This upright radial rib stiffens a hexacopter's shell body between a landing leg, an arm and the battery. r is the distance from the body's axis, z the height from the arms' plane.

Neighbours:
- shells, inside: flat at z -104.5 out to r 157, then a 104.5 radius up to r 209, then a step 2.5 inward, which ends at r 203 in a dome of 416 radius centred at z -272; arm stub, 81 bore, blended into the body with a 14.5 radius;
- floor slot, 1.4 wide, from r 106 outward;
- ring round the hatch, underside at z 90.9, r 168 to 202;
- rail, z -38.5 to -37, with a 7.4 x 1.4 slot at r 158.

The battery tray lies on the rail, has a like slot at r 95 and lifts out within r 170. The leg's clamp bridge crosses the rib at r 125, with its underside at z -97.4. Arm leads pass along the stub's axis, and a socket begins at r 325.

Loads: in a hard landing 216 N up at r 125 and 46 N of battery; 53 N of lift at r 800. 800 a year.

One flat plate can join all these points, so I laser-cut it from 1.2 mm aluminium 7075-T6 and bond it by its edges. From r 204 to 230, by the shell's step, the top edge stands up to 2.6 mm clear of the shell, and I count on no bond there.

It is a truss. A post outside r 212 rises from the rail's level to the hatch ring and leaves the tray its way out. A foot runs in to r 106 along the floor, and a nose under the tray to r 87. Windows with 2 mm corners take out metal between the load paths. The innermost one also lets the clamp bridge through, over a bottom chord 6.9 mm high. Taken as a pinned beam over that 33 mm window, the chord sees at most 216 x 33 / 4 / 9.5 = 188 MPa, against a yield of about 500.

Tabs 5 mm wide enter the rail and the tray and keep the thin plate upright. The outer end reaches r 300 inside the stub, to carry the arm's bending past the blend. It is forked, 44 mm wide at the throat, for the leads.

The model, in FreeCAD:

```python
"""Leg rib. Its foot stands on a leg's clamp, and its nose reaches under the pack."""

import math
import FreeCAD as App
import Part
from FreeCAD import Vector

WALL = 0.5
PLATE = 1.5
BOND = 0.1  # glue line; a plate that is bonded by its edge has a fillet of epoxy on both sides
CORNER_R = 2  # inside corners
BELLY_R, SIDE_R, CROWN_ANGLE = 157, 105, 30
STUB_D, STUB_END, STUB_BLEND = 82, 358, 14
RECESS = 2.5
LIP_Z = 92
FLOOR_Z = WALL - SIDE_R
HATCH_RING_Z = LIP_Z - 2 * WALL - BOND
RIB_POST, RIB_TOP, RIB_END, RIB_FORK, RIB_KNEE_R, RIB_CHORD = 212, (180, HATCH_RING_Z - BOND), (300, 34), (280, 22), 14, 7
RIB_TAB, RIB_TAB_R = 5, 0.5
LEG_RIB_T = 1.2
LEG_RIB_FOOT = 106
LEG_RIB_NOSE = 87
NOSE_TAB_R = 95
CHORD_Z = FLOOR_Z + RIB_CHORD
RIB_WINDOWS = [[(174, -95), (203, -48), (207, -83)], [(210, -44), (214, -78), (238, -44)],
               [(219, -36), (262, -30), (219, -5)], [(226, 0), (273, -23), (273, 23)], [(219, 5), (262, 30), (219, 36)], [(219, 43), (240, 43), (219, 72)]]
LEG_RIB_WINDOWS = [[(97, -47), (113, CHORD_Z), (146, CHORD_Z)], [(106, -45.5), (196, -45.5), (165, -95), (154, CHORD_Z)]]
TRAY_Z = -37
TRAY_SCREW_R = 158
RAIL_BOSS_D = 22
LEDGE_Z = TRAY_Z - PLATE


def sin(angle):
    return math.sin(math.radians(angle))


def cos(angle):
    return math.cos(math.radians(angle))


CROWN_R = BELLY_R / sin(CROWN_ANGLE) + SIDE_R
CROWN_Z = (SIDE_R - CROWN_R) * cos(CROWN_ANGLE)


def prism(spots, thick):
    """A plate with straight sides, from z = 0 up."""
    points = [Vector(x, y, 0) for x, y in spots]
    return Part.Face(Part.makePolygon(points + points[:1])).extrude(Vector(0, 0, thick))


def round_corners(plate, spots, radius):
    """Fillet the upright edges that stand on the spots."""
    edges = [e for e in plate.Edges
             if any(math.hypot(e.CenterOfMass.x - x, e.CenterOfMass.y - y) < 0.01 for x, y in spots)]
    return plate.makeFillet(radius, edges)


def truss(thick, foot, nose, windows):
    """A rib that runs from the floor into a stub, to take the arm's bending past the blend. x is the radius, y the height."""
    inset, (end, tip), (fork, throat), (head, top) = WALL + BOND, RIB_END, RIB_FORK, RIB_TOP
    tab0, tab1, ledge = TRAY_SCREW_R - RIB_TAB / 2, TRAY_SCREW_R + RIB_TAB / 2, TRAY_SCREW_R - RAIL_BOSS_D / 2 - CORNER_R
    hollows, knee, roots = [(fork, -throat), (fork, throat), (RIB_POST, 64), (ledge, LEDGE_Z)], (RIB_POST, LEDGE_Z), [(tab1, LEDGE_Z), (tab0, LEDGE_Z)]

    # inside of the body, with the stub
    side, stub = SIDE_R - inset, STUB_D / 2 - inset
    a, b, c, d = Vector(0, -side, 0), Vector(BELLY_R, -side, 0), Vector(BELLY_R, side, 0), Vector(0, side, 0)
    body = Part.Wire([
        Part.LineSegment(a, b).toShape(),
        Part.Arc(b, Vector(BELLY_R + side, 0, 0), c).toShape(),
        Part.LineSegment(c, d).toShape(),
        Part.LineSegment(d, a).toShape(),
    ])
    rib = Part.Face(body).extrude(Vector(0, 0, thick))
    rib = rib.common(Part.makeCylinder(CROWN_R - RECESS - inset, thick, Vector(0, CROWN_Z, 0)))
    rib = rib.fuse(Part.makeBox(STUB_END - BELLY_R, 2 * stub, thick, Vector(BELLY_R, -stub, 0))).removeSplitter()
    blend_x = BELLY_R + math.sqrt(side ** 2 - stub ** 2)
    rib = round_corners(rib, [(blend_x, -stub), (blend_x, stub)], STUB_BLEND + inset)

    outline = prism([(foot, -SIDE_R), (end, -SIDE_R), (end, -tip), *hollows[:2], (end, tip), (end, top), (head, top), (head, top - 5), hollows[2], knee,
                     roots[0], (tab1, TRAY_Z), (tab0, TRAY_Z), roots[1], hollows[3], (ledge - PLATE, TRAY_Z),
                     (nose, TRAY_Z), (nose, TRAY_Z - RIB_CHORD), (foot, CHORD_Z)], thick)
    for spots, radius in ((hollows, CORNER_R), ([knee], RIB_KNEE_R), (roots, RIB_TAB_R)):
        outline = round_corners(outline, spots, radius)
    rib = rib.common(outline)

    for spots in windows + RIB_WINDOWS:
        rib = rib.cut(round_corners(prism(spots, thick), spots, CORNER_R))
    return rib


rib = truss(LEG_RIB_T, LEG_RIB_FOOT, LEG_RIB_NOSE, LEG_RIB_WINDOWS)
x0, x1 = NOSE_TAB_R - RIB_TAB / 2, NOSE_TAB_R + RIB_TAB / 2
y0, y1 = TRAY_Z - (PLATE - BOND), TRAY_Z + (PLATE - BOND)
corners = [(x0, y0), (x1, y0), (x1, y1), (x0, y1)]
nose_tab = round_corners(prism(corners, LEG_RIB_T), corners, RIB_TAB_R)

result = rib.fuse(nose_tab).removeSplitter()
Part.show(result)
```
